Background: each arm of a cargo drone is a pair of carbon tubes, one above the other. Between the folding joint and the motor they need a tie that makes them bend as one.

What it must do:

- Hold two tubes of 50 mm outside diameter, parallel, with their axes 110 mm apart. The tubes' outer ply is glass, ground to 50 h9 (49.94 to 50.00 mm); it keeps the carbon off aluminium, which would corrode against it in the wet.
- Stop one tube sliding along the other. At full thrust about 3 kN tries to do so here (1,140 N of lift / 110 mm × the 300 mm of arm that this tie serves).
- Leave the tubes undrilled and their surface unmarked.
- Slide on from the tubes' ends, over 350 mm, before it is fixed.
- Stay within 60 mm either way along the tubes, and, seen along them, within 45 mm of the line that joins their axes.

It works outdoors from −10 to 40 °C. The yearly need is 320.

With no holes allowed in the tubes, friction has to hold. One block of 6061, milled, carries both bores at 50.04 mm, so it slides on freely and the 110 mm spacing is fixed in one set-up.

A 1.6 mm saw slit runs down the post and opens into both bores. Two M5 screws across it therefore close both rings at once. At 5.7 kN of preload each, and a friction of 0.15, a ring could hold 2π × 0.15 × 5.7 = 5.4 kN, less what it takes to bend the ring. That should cover 3 kN; a pull test must confirm it.

The rings are 42 mm long with 5 mm walls, which spreads the grip over the carbon. The post is 22 mm wide, enough for 8 mm of thread in the far cheek. Its ends are notched 5 mm deep to save weight. Two shallow grooves run most of the way round each ring.

The model, in CadQuery:

```python
"""Spacer clamp."""

import math
import cadquery as cq

TUBE_Z = 55
SOCKET_D = 50.04  # 50 H8
LEAD_IN = 0.8
SLIT = 1.6
COVE = 8
CLEAR = {4: 4.5, 5: 5.5, 6: 6.6, 8: 9, 10: 11}
CLAMP_Z = 12
COLLAR_R = 30
SPACER_L, SPACER_POST_W, SPACER_NOTCH, SPACER_NOTCH_H = 42, 22, 5, 48
RING_GROOVE_X, RING_GROOVE_DEPTH, RING_GROOVE_ARC, RING_SAW_D = 15, 0.8, 260, 50
BIG_SAW_D, BIG_SAW_STANDOFF, BIG_SAW_TRAVEL = 125, 15, 6
SIDES = (1, -1)


def polar(r, angle):
    return r * math.cos(math.radians(angle)), r * math.sin(math.radians(angle))


def tube_seat(length):
    """A tube's socket along x, with its lead-in at the +x end."""
    r = SOCKET_D / 2
    return (
        cq.Workplane("XZ")
        .polyline([
            (length / 2, 0),
            (length / 2, r + LEAD_IN),
            (length / 2 - LEAD_IN, r),
            (-length / 2, r),
            (-length / 2, 0),
        ])
        .close()
        .revolve(360, (0, 0), (1, 0))
    )


def clamp_holes(d, width):
    """Through a slit wall along y: clear in the near cheek, tapped in the far one."""
    points = [(0, s * CLAMP_Z) for s in SIDES]
    clear = cq.Workplane("XZ").pushPoints(points).circle(CLEAR[d] / 2).extrude(-width / 2)
    tapped = cq.Workplane("XZ").pushPoints(points).circle(d / 2).extrude(width / 2)
    return clear, tapped


def twin_rings(r, post_w):
    """Two rings joined by a post, with the corners at the waist blended."""
    return (
        cq.Sketch()
        .rect(post_w, 2 * TUBE_Z)
        .push([(0, s * TUBE_Z) for s in SIDES])
        .circle(r)
        .reset()
        .clean()
        .vertices(cq.selectors.BoxSelector((-post_w / 2 - 1, 1 - TUBE_Z, -1), (post_w / 2 + 1, TUBE_Z - 1, 1)))
        .fillet(COVE + 0.5)
        .reset()
    )


RING_SAW_PATH = COLLAR_R - RING_GROOVE_DEPTH + RING_SAW_D / 2


def ring_groove(x):
    """What a saw sweeps on its way round the upper ring; the groove runs out before the post."""
    start, floor = 90 - RING_GROOVE_ARC / 2, COLLAR_R - RING_GROOVE_DEPTH
    end, outer = start + RING_GROOVE_ARC, floor + RING_SAW_D

    def run_out(angle, way):
        px, py = polar(RING_SAW_PATH, angle)
        dx, dy = polar(RING_SAW_D / 2, angle + way * 90)
        return px + dx, py + dy

    return (
        cq.Workplane("YZ", origin=(x - SLIT / 2, 0, TUBE_Z))
        .moveTo(*polar(floor, start))
        .threePointArc((0, floor), polar(floor, end))
        .threePointArc(run_out(end, 1), polar(outer, end))
        .threePointArc((0, outer), polar(outer, start))
        .threePointArc(run_out(start, -1), polar(floor, start))
        .close()
        .extrude(SLIT)
    )


clamp = (
    cq.Workplane("YZ", origin=(-SPACER_L / 2, 0, 0))
    .placeSketch(twin_rings(COLLAR_R, SPACER_POST_W))
    .extrude(SPACER_L)
)

for s in SIDES:
    clamp = clamp.cut(tube_seat(SPACER_L).translate((0, 0, s * TUBE_Z)))

for hole in clamp_holes(5, SPACER_POST_W):
    clamp = clamp.cut(hole)

# What a slitting saw takes out of the plane y = 0
saw_cut = (
    cq.Workplane("XZ", origin=(SPACER_L / 2 + BIG_SAW_STANDOFF, SLIT / 2, 0))
    .slot2D(2 * BIG_SAW_TRAVEL + BIG_SAW_D, BIG_SAW_D, 90)
    .extrude(SLIT)
)
clamp = clamp.cut(saw_cut)

notch = (
    cq.Workplane("XY")
    .box(4 * SPACER_NOTCH, 2 * COLLAR_R, SPACER_NOTCH_H)
    .edges("|Y")
    .fillet(SPACER_NOTCH)
)
for s in SIDES:
    clamp = clamp.cut(notch.translate((s * (SPACER_L / 2 + SPACER_NOTCH), 0, 0)))

for s in SIDES:
    groove = ring_groove(s * RING_GROOVE_X)
    clamp = clamp.cut(groove).cut(groove.rotate((0, 0, 0), (1, 0, 0), 180))

result = clamp
```
